The hand of a food robot needs a body that carries four hollow finger rods, feeds them air at 1.2 bar, and comes off the arm as one piece with the fingers on. The arm's face is 76 mm across, with a 31.5 mm recess 4 mm deep where the air arrives, four M6 threads on a 50 mm circle at 45°, and a 6 mm dowel standing 3.5 mm proud on that circle at 0°. The rods sit on a 60 mm circle at 0°, 90°, 180° and 270°; each has an 8 mm end 9 mm long with an O-ring near its shoulder, and, 5 mm from the shoulder, an air hole facing inward and a flat facing outward, 3.3 mm from the rod's axis; hand and load weigh up to 4 kg, and 120 are made a year.

One plate can be both structure and air manifold, which saves four hoses that would need washing. It is turned from 6061, drilled on the mill and anodised black.

A 31.46 mm spigot centres it in the recess, with an O-ring groove in its end. A neck of 76 mm matches the arm's face, and the plate is 108 mm across. The M6 heads lie between the rods, where a key reaches them with the fingers on.

Air enters an 18 mm room in the middle. Four 3.3 mm cross holes lead from it to the rods, 5 mm below the plate's face. Each is drilled from the rim and shut by a long M4 set screw in thread sealant, which also presses on the rod's flat and so turns the finger true.

The sockets are 9.2 mm deep. One lies over the dowel's hole, so its drill goes only 0.4 mm past the reamer; about 0.8 mm of metal is left there.

The model, in build123d:

```python
"""Palm. z points from the arm to the fingers: the arm's face lies at z = 89, the plate's outer face at z = 104."""

from types import SimpleNamespace as Sizes
from build123d import *

FLANGE_OUT = 84
FACE = 5  # with FLANGE_OUT, the way from z = 0, inside the arm's last joint, to the arm's face
FIT = 0.02
TOOL_Z = FACE + FLANGE_OUT  # the tool flange's face
ISO_CIRCLE_R, ISO_PILOT_R = 25, 15.75  # ISO 9409-1-50-4-M6
AIR_GROOVE = (10.7, 13.3, 1.4)
AIR_ROOM_R = 9
PALM_R = 54
PALM_T = 8
NECK_R = 38
NECK_T = 7
ROD_CIRCLE_R = 30
ROD_END, ROD_FLAT, FLAT_AT = (8, 9), 3.3, 5  # diameter and length of a rod's ends, and their flats from the axis and from the shoulder
PALM_Z = TOOL_Z + NECK_T + PALM_T
PITCH = {2: 0.4, 2.5: 0.45, 3: 0.5, 4: 0.7, 5: 0.8, 6: 1, 8: 1.25, 10: 1, 16: 1.5, 22: 1}
CLEAR = {2: 2.4, 2.5: 2.9, 3: 3.4, 4: 4.5, 5: 5.5, 6: 6.6, 8: 9}
FLIP = Rot(180, 0, 0)
LEAD_IN = 0.4  # on every spigot, bore and seat that is fitted


def broken(points, size=0):
    """A turned outline (radius, z). A third number is the chamfer of a square outer corner, size that of the others; without it, tumbling breaks them."""
    points = [p for p, q in zip(points, points[1:] + points[:1]) if p[:2] != q[:2]]
    area = sum(a[0] * b[1] - b[0] * a[1] for a, b in zip(points, points[1:] + points[:1]))
    out = []
    for before, p, after in zip(points[-1:] + points, points, points[1:] + points[:1]):
        here = Vector(p[:2])
        u, v = Vector(before[:2]) - here, Vector(after[:2]) - here
        c = min(p[2] if len(p) > 2 else size, 0.4 * u.length, 0.4 * v.length)
        if p[0] > 0 and c > 0 and abs(u.dot(v)) < 1e-6 and v.cross(u).Z * area > 0:
            out += [tuple(here + w.normalized() * c)[:2] for w in (u, v)]
        else:
            out.append(p[:2])
    return out


def half_section(points):
    return Face(Wire.make_polygon([(p[0], 0, p[1]) for p in points]))


def spun(points):
    return Solid.revolve(half_section(points), 360, Axis.Z)


def ring(inner, outer, low, high, size=0):
    return broken([(inner, low), (outer, low), (outer, high), (inner, high)], size)


def around(radius, angles, z, down=False):
    """Places on a bolt circle; z points out of the work, up or down."""
    return [Rot(0, 0, a) * Pos(radius, 0, z) * (FLIP if down else Pos()) for a in angles]


def radially(radius, angles, z):
    return [Rot(0, 0, a) * Pos(radius, 0, z) * Rot(0, 90, 0) for a in angles]


def spaced(count, first=0):
    return [first + 360 * i / count for i in range(count)]


def holes(places, d, depth, through=True, tap=False, ream=False, sink=0, bore=None, past=0.8, runout=0):
    """A group of like holes. sink: a countersink's diameter; runout: how far its cone reaches into a shoulder beside it; bore: a counterbore's diameter and depth; past: how far the drill goes past the reamer in a blind hole."""
    return Sizes(places=places, d=d, depth=depth, through=through, tap=tap, ream=ream, sink=sink, bore=bore, past=past, runout=runout)


def tapped(places, size, depth, through=True):
    return holes(places, size, depth, through, tap=True)


def sunk(places, size, depth):
    """Holes for countersunk screws to ISO 10642."""
    return holes(places, CLEAR[size], depth, sink=2.24 * size)


def pilot(group):
    """Diameter and full depth of the drill that goes first."""
    d = group.d - PITCH[group.d] if group.tap else group.d - 0.2 if group.ream else group.d
    return round(d * 20 + 0.1) / 20, group.depth + (0 if group.through else 2 * PITCH[group.d] if group.tap else group.past if group.ream else 0)


def cut_holes(groups):
    for g in groups:
        r, (d, deep) = g.d / 2, pilot(g)
        rim = [(g.sink / 2 + g.runout, g.runout)] if g.runout else [(g.sink / 2, 0.5), (g.sink / 2, 0)]
        mouth = [*rim, (r, r - g.sink / 2)] if g.sink else [(g.bore[0] / 2, 0.5), (g.bore[0] / 2, -g.bore[1]), (r, -g.bore[1])] if g.bore else [(r, 0.2)]
        end = [(r, -deep - 0.2), (0, -deep - 0.2)] if g.through else [*([(r, -g.depth), (d / 2, -g.depth)] if d < g.d else []), (d / 2, -deep), (0, -deep - 0.18 * d)]
        cutter = spun([(0, mouth[0][1]), *mouth, *end])
        add([place * cutter for place in g.places], mode=Mode.SUBTRACT)


def turned(outline, groups=()):
    """A piece that is revolved, then drilled."""
    with BuildPart() as part:
        revolve(half_section(outline), Axis.Z)
        cut_holes(groups)
    return part.part


def disc(d, x=0, y=0):
    return Face(Wire.make_circle(d / 2, Plane((x, y, 0))))


RECESS_Z = TOOL_Z - 4
FINGER_ANGLES = spaced(4, -90)
AIR_Z = PALM_Z - FLAT_AT
AIR_WAY = 3.3
PALM_BACK = RECESS_Z + 0.1
AIR_ROOM_H = AIR_Z + 1 - PALM_BACK
PALM_DRILL_PAST = 0.4  # the sockets' drill goes only so far past the reamer, since the dowel's hole lies under one of them


def rod_sockets(places, **more):
    """Their mouths are chamfered for the O-rings."""
    return holes(places, ROD_END[0], ROD_END[1] + 0.2, False, ream=True, sink=ROD_END[0] + 0.8, **more)


def palm():
    """The round plate is the air manifold: four cross holes join the room in its middle to the hollow rods. The set screws that shut them bear on the rods' flats."""
    neck, spigot, ways = TOOL_Z + NECK_T, ISO_PILOT_R - FIT, radially(PALM_R, FINGER_ANGLES, AIR_Z)
    outline = broken([(0, PALM_BACK), (spigot, PALM_BACK), (spigot, TOOL_Z), (NECK_R, TOOL_Z), (NECK_R, neck), (PALM_R, neck, 0.6), (PALM_R, PALM_Z, 0.6), (0, PALM_Z)], LEAD_IN)
    return outline, [sunk(around(ISO_CIRCLE_R, spaced(4, 45), PALM_Z - 0.1), 6, NECK_T + PALM_T), rod_sockets(around(ROD_CIRCLE_R, FINGER_ANGLES, PALM_Z), past=PALM_DRILL_PAST),
                     holes(around(ISO_CIRCLE_R, [0], TOOL_Z, True), 6.1, 3.8, False),
                     holes(ways, AIR_WAY, PALM_R - AIR_ROOM_R + 0.3, False), tapped(ways, 4, PALM_R - ROD_CIRCLE_R - ROD_FLAT + 1, False)]


with BuildPart() as part:
    add(turned(*palm()))
    revolve(half_section(ring(*AIR_GROOVE[:2], PALM_BACK, PALM_BACK + AIR_GROOVE[2])), Axis.Z, mode=Mode.SUBTRACT)
    extrude(Pos(0, 0, PALM_BACK) * disc(2 * AIR_ROOM_R), AIR_ROOM_H, dir=(0, 0, 1), mode=Mode.SUBTRACT)

result = part.part
```
